Design the left upright of a stacker's mast, in which the lifting carriage rolls. Measure from its outer face, its rear face and its foot, which stands on a 110 mm wide cross tube.

- Two main rollers, 77.7 mm across, run on an axis 55 mm from the rear face. They occupy 19.3 to 42.3 mm from the outer face.
- They are 362 mm apart and press fore and aft with 8.5 kN each, in opposite directions.
- Side rollers reach to 16.3 mm from the outer face and press outward with 2.7 kN.
- The upper roller's axis rises to 1,304 mm.
- A removable stop is held by two M10 screws at 1,360 mm, 50 and 76 mm from the rear face.
- The carriage cheek passes 65 mm from the outer face. The top may reach 1,570 mm.
- 40 a year, indoors.

Rollers that press both ways need two facing tracks and a web for the side rollers, which is a channel. I saw it from rolled S355 mast channel, 110 × 58 mm and 1,390 mm long, so no section is built up from plates.

The track is milled to 78.7 mm. That removes the rolling scatter and gives the 77.7 mm roller 1.0 mm of play. The 16 mm web leaves the side roller 0.3 mm.

The roller's middle stands 14.8 mm off the web. Spread over 30 mm of flange, 8.5 kN bends the 15.65 mm flange to about 103 MPa. The roller couple, 8.5 kN × 362 mm = 3.1 kN m, puts about 36 MPa into the whole section.

Two M10 threads go through the web for the stop, which comes off so that the carriage can enter from above. The outer corners of the web are rounded to 8 mm.

The model, in build123d:

```python
"""Left mast post. It lies along x with its foot at x = 0; its outer face is at z = 0 and its rear face at y = 55."""

from build123d import *

SIDES = (-1, 1)
BASE_Z0, BASE_H = 40, 40
BASE_Z1 = BASE_Z0 + BASE_H
MAST_H = 1470
POST_D, POST_W, POST_WALL, POST_R = 110, 58, 16, 8
POST_L = MAST_H - BASE_Z1
TRACK = 78.7  # the usual track of a 77.7 roller. It is milled, which takes out the channel's +-0.5; after welding a 78.2 gauge must pass its whole length
TRACK_X = POST_D / 2
TOP_PLATE_H = 60
TIE_Z = MAST_H - TOP_PLATE_H / 2
STOP_X = 63
STOP_PITCH = 26
LOW = (Align.CENTER, Align.CENTER, Align.MIN)


def boss(d, start, way, length, mode=Mode.ADD):
    with Locations(Plane(start, z_dir=way)):
        Cylinder(d / 2, length, align=LOW, mode=mode)


def drill(d, start, way, depth):
    boss(d, start, way, depth, Mode.SUBTRACT)


hand = -1

with BuildPart() as post:
    with BuildSketch(Plane.YZ):
        Rectangle(POST_D, POST_W, align=(Align.CENTER, Align.MIN))
        with Locations((0, POST_WALL)):
            Rectangle(TRACK, POST_W, align=(Align.CENTER, Align.MIN), mode=Mode.SUBTRACT)
    extrude(amount=POST_L)
    fillet(post.edges().filter_by(Axis.X).group_by(Axis.Z)[0], POST_R)
    for s in SIDES:  # M10 for the top stop
        drill(10, (TIE_Z - BASE_Z1, hand * (STOP_X + s * STOP_PITCH / 2 - TRACK_X), 0), (0, 0, 1), POST_WALL)

result = post.part
```
